- Insulates the copper wires of a motor winding from the steel slot that they lie in
- Slot, measured from the motor's axis: from 39.3 to 53.5 mm; 4.7 mm wide at the inner end and 8.4 at the outer; outer corners 1.5 mm radius
- The slot opens toward the axis through a 2.4 mm mouth between two tooth tips; the wires come in that way, so it stays free
- Core 199.5 mm long; the wires bend away at both ends
- A separate wedge later closes the mouth from inside the liner
- 44 wires of 1.0 mm need the room, so thickness is costly
- Inverter supply, 700 V DC link; winding up to 155 °C
- 72,000 a year

The liner has one section over its whole length, so I extrude it in PPSU and cut it to 205.5 mm. PPSU stays stiff well above 155 °C and insulates well at 0.5 mm, which leaves most of the slot to the copper.

Its outside follows the slot: flanks, outer wall and rounded corners. At the inner end it doesn't stop at the flanks. Two lips turn in under the tooth tips and end level with the 2.4 mm mouth. They cover the steel that the wires would otherwise press on, and give the wedge a ledge to bear against. The bends into the lips have a 0.7 mm outside radius, so the wall keeps its thickness round the corner.

At each end 3 mm stands out of the core. There the wires bend across the sharp edge of the last sheet, and the overhang gives surface distance between copper and steel.

The model, in build123d:

```python
"""Slot liner."""

import math
from build123d import *

DRAFT = 1.5
SHEETS = 570
SHEET_T = 0.35
STACK_L = SHEETS * SHEET_T  # the stack is measured under pressure and made up to this length, within a sheet
SLOTS = 24
TOOTH_W = 5.6
SLOT_IN, SLOT_OUT, SLOT_MOUTH, SLOT_R = 39.3, 53.5, 2.4, 1.5
LINER_T = 0.5
LINER_OVER = 3
MERIDIAN = Plane(origin=(0, 0, 0), x_dir=(4, 1, 0), z_dir=(1, -4, 0))  # outline's default plane, through the axis; the liner's section is drawn in XY instead


def lean(height, angle=DRAFT):
    return height * math.tan(math.radians(angle))


def outline(corners, plane=MERIDIAN):
    """A closed section through corners (u, v) or (u, v, fillet radius); on the meridian they are (radius, z), to be revolved."""
    with BuildSketch(plane) as section:
        with BuildLine():
            FilletPolyline(*[corner[:2] for corner in corners], radius=[sum(corner[2:]) for corner in corners], close=True)
        make_face()
    return section.sketch


SLOT_LEAN = 180 / SLOTS  # of a slot's flank, since the teeth are parallel
CREASE_R = LINER_T + 0.2


def slot_half(x, inset=0.0):
    """Half a slot's width at the distance x from the axis."""
    return lean(x, SLOT_LEAN) - (TOOTH_W / 2 + inset) / math.cos(math.radians(SLOT_LEAN))


def slot_corners(start, inset=0.0):
    end, radius = SLOT_OUT - inset, SLOT_R - inset
    return [(start, -slot_half(start, inset)), (end, -slot_half(end, inset), radius), (end, slot_half(end, inset), radius), (start, slot_half(start, inset))]


LINER_L = STACK_L + 2 * LINER_OVER


def liner_face(inset=0.0):
    """The liner runs under the tooth tips as far as the slot's mouth."""
    start = SLOT_IN + inset
    low, *bottom, high = slot_corners(start, inset)
    return [(start, -SLOT_MOUTH / 2), (*low, CREASE_R - inset), *bottom, (*high, CREASE_R - inset), (start, SLOT_MOUTH / 2)]


face = liner_face

with BuildPart() as channel:
    extrude(outline(face() + face(LINER_T)[::-1], Plane.XY), amount=LINER_L, dir=(0, 0, 1))

result = channel.part
```
